A brush head of 13 kg hangs on a robot by two swinging arms, and on each side a link must join the arm to a rib on the head's hood. Rib and arm are 4.76 mm plates in one plane, and the link lies flat against both: from the brush axis, x toward the robot and z up, the rib has M6 bolts at (−8, 143) and (36, 143) mm, the arm at (96, 146) and (166, 139). A 25 mm water pipe crosses at (124, 119), a 31.75 mm tube at (0, 175), and the rib's foot with its weld fills everything below z = 129. Rain and washing water reach it, and the yearly need is 600.

Two plates in one plane need a strap across the gap, with two bolts in each so that neither can turn. Flat 5052 sheet of 4.76 mm does it, laser cut and left bare.

The neighbours shape the outline. The lower edge is at z = 129.8, just above the weld. The upper edge stays at 157.5 near the brush axis, because the crossing tube's underside is at 159.1. Beyond it the plate rises to 174, which makes it deepest across the gap between rib and arm.

There, half the head's weight, 64 N, acts about 67 mm away and gives 4.3 N m. On a depth of some 40 mm that is about 3 MPa, and at the arm's first bolt about 4. Knocks against module frames will load it more, and the plate has a wide reserve for them.

The water pipe reaches slightly above the lower edge, so a 26 mm circle about its axis leaves a shallow notch there. The four bolt holes are 6.6 mm, which takes up small errors between head and arm.

The part in build123d (millimetres):

```python
"""Link plate."""

from functools import cache
from build123d import *

T_TUB = 2.28
T_BRACKET = 4.76
CLEAR = {3: 3.4, 4: 4.5, 5: 5.5, 6: 6.6, 8: 9}  # ISO 273 medium
HOOD_TOP = 123
WELD_ROOM = 4.5
RIB_BOLTS, ARM_BOLTS = [(-8, 143), (36, 143)], [(96, 146), (166, 139)]
PIPE_D = 25
INNER_BAR = (124, 119)


def outline(points):
    """A sketch through (x, y) or (x, y, corner radius)."""
    if sum(a[0] * b[1] - a[1] * b[0] for a, b in zip(points, [*points[1:], points[0]])) < 0:
        points = points[::-1]
    with BuildSketch() as sketch:
        Polygon(*[p[:2] for p in points], align=None)
        for x, y, r in (p for p in points if len(p) == 3):
            fillet(sketch.vertices().sort_by_distance((x, y, 0))[0], r)
    return sketch.sketch


def pad(plane, sketch, t, mode=Mode.ADD):
    extrude(plane * sketch, amount=t, dir=plane.z_dir, mode=mode)


def holes(points, d, plane=Plane.XY, span=(-1, 8)):
    """Plain holes along the plane's normal."""
    with Locations(*[Location(plane) * Pos(x, y, sum(span) / 2) for x, y in points]):
        Cylinder(d / 2, span[1] - span[0], mode=Mode.SUBTRACT)


@cache
def make_link_plate():
    with BuildPart() as part:
        low = HOOD_TOP + T_TUB + WELD_ROOM  # above the fillet weld between rib and foot
        pad(Plane.XY, outline([(-24, low, 2), (184, low, 2), (184, 149, 4), (158, 174, 10), (62, 174, 30), (20, 157.5, 30), (-24, 157.5, 8)]), T_BRACKET)
        holes([INNER_BAR], PIPE_D + 1)
        holes(RIB_BOLTS + ARM_BOLTS, CLEAR[6])
    return part.part


result = make_link_plate()
```
